This door closes the battery bay in the floor of a toy car. Datum: x to the left from the centre line, y rearward from the rear axle, z up from the ground, in mm.

- Opening: x -40.9 to 31.3, y -66.6 to -13.2, in a skin from z 6.6 to 8.6. On the right an ear runs out to x -49.9, between y -43.5 and -34.5.
- The left edge has two windows, 9.2 wide, at y -54 and -26, up to z 11.6. Behind each is a ledge at z 8.6, as far as x 35.
- An M3 thread starts at z 12.2 over (-45.4, -39), above a recess 6.6 across.
- The M3 screw supplied has a 2.3 waist with a 6 mm washer on it. The door must keep the screw when open.
- An 84 g pack lies on the door at z 8.6.
- Only a tool may open it.
- 150,000 a year.

The pack weighs only 0.084 x 9.81 = 0.82 N, but a fall counts for more. From 0.85 m, stopped within say 5 mm, the pack pushes on the door with 0.82 x 850 / 5 = 140 N. Its middle is 33 mm from the hooks and 45 mm from the screw, so each hook takes 140 x 45 / 78 / 2 = 40 N and the screw 59 N. With a lever of 2 mm on a section of 8 x 1.6 mm, a hook sees 40 x 2 x 6 / (8 x 1.6²) = 23 MPa, and ABS bears about 40. One screw and two hooks are therefore enough, but the plate between them is too weak. Its middle takes 80 x 33 - 70 x 15 = 1590 Nmm, and on a section of 53 x 2 mm that is 1590 x 6 / (53 x 2²) = 45 MPa. With a modulus of 2300 MPa it would sag 140 x (8 x 78³ - 4 x 78 x 58² + 58³) / (384 x 2300 x 53 x 2³ / 12) = 13 mm. That draws its ends together by 8 x 13² / (3 x 78) = 6 mm, and the hooks, which reach only 3 mm, off their ledges. So the door as drawn can open in a fall, without a tool. It must be 3 mm thick except at the ear, with the added 1 mm below the skin, where the screw's head stands out by 2.4 mm anyway; the ear stays at 2 mm, so that the screw reaches as far into its thread. The plate then sees 20 MPa and sags 4 mm, and its ends draw in by only 0.5 mm. Drop the first mouldings from 0.85 m with the pack in, flat and askew; if the door opens, it needs ribs on its underside, from the hooks toward the screw. The door is drawn as a flat ABS plate, injection moulded, 2 mm thick to lie flush with the skin on both faces. It leaves a gap of 0.25 mm all round.

The hooks are 8 mm wide and reach 3 mm past the left edge, with 0.1 mm over the ledges. The door goes in tilted, hooks first, and swings shut. Because the hooks overhang beyond the edge, no part of the plate lies under them. The mould's core can reach up there, and no slide is needed.

The screw hole in the ear is 3.4 mm. The M3 thread passes it, but the 6 mm washer on the waist doesn't, so the screw stays with the door.

The part in FreeCAD (millimetres):

```python
"""Battery door. It hooks into the chassis on the left; its one screw stays in it, behind a washer."""

import math
import FreeCAD as App
import Part
from FreeCAD import Vector

CAR_WALL = 2.0
DRAFT = 1.0
CHASSIS_Z = 6.6
DECK = CHASSIS_Z + CAR_WALL
BAY_Y = (-66.6, -13.2)
BATTERY_SCREW, HOOKS, HOOK_W, HOOK_X, DOOR_GAP = (-45.4, -39), (-54, -26), 8, (28, 34), 0.25
DOOR_Y = (BAY_Y[0] + DOOR_GAP, BAY_Y[1] - DOOR_GAP)
BATTERY_DOOR = [(31, DOOR_Y[0], 1), (31, DOOR_Y[1], 1), (-40.6, DOOR_Y[1], 1), (-40.6, -34.8), (-49.6, -34.8, 4), (-49.6, -43.2, 4), (-40.6, -43.2), (-40.6, DOOR_Y[0], 1)]
CAPTIVE_SCREW = (3, 10, 5.6, 2.4)


def outline(corners, z, inset=0):
    """A wire at height z through square corners (x, y) or (x, y, radius), counterclockwise, drawn in by inset. Only outer corners are rounded."""
    flat = [Vector(c[0], c[1], z) for c in corners]
    stops = []
    for i, corner in enumerate(corners):
        here = flat[i]
        come = (here - flat[i - 1]).normalize()
        go = (flat[(i + 1) % len(flat)] - here).normalize()
        tip = here + Vector(0, 0, 1).cross(come + go) * inset
        if len(corner) == 3:
            radius = corner[2] - inset
            bulge = radius * (math.sqrt(2) - 1)
            stops.append([tip - come * radius, tip + (go - come).normalize() * bulge, tip + go * radius])
        else:
            stops.append([tip])
    edges = []
    for a, b in zip(stops, stops[1:] + stops[:1]):
        if len(a) == 3:
            edges.append(Part.Arc(*a).toShape())
        edges.append(Part.LineSegment(a[-1], b[0]).toShape())
    return Part.Wire(edges)


# The door has its size at the bottom, and narrows by the draft
narrowing = CAR_WALL * math.tan(math.radians(DRAFT))
door = Part.makeLoft([outline(BATTERY_DOOR, CHASSIS_Z), outline(BATTERY_DOOR, DECK, narrowing)], True, True)

root, tip = HOOK_X
hook = [(root, DECK - 1), (BATTERY_DOOR[0][0] - 0.05, DECK - 1), (BATTERY_DOOR[0][0] - 0.05, DECK + 0.1), (tip - 1, DECK + 0.1), (tip, DECK + 0.6), (tip - 0.2, DECK + 1.7), (root + 1, DECK + 1.7), (root, DECK)]
hooks = []
for y in HOOKS:
    points = [Vector(x, y - HOOK_W / 2, z) for x, z in hook]
    hooks.append(Part.Face(Part.makePolygon(points + points[:1])).extrude(Vector(0, HOOK_W, 0)))
door = door.multiFuse(hooks).removeSplitter()

door = door.cut(Part.makeCylinder((CAPTIVE_SCREW[0] + 0.4) / 2, 12, Vector(*BATTERY_SCREW, 0)))

result = door
Part.show(result)
```
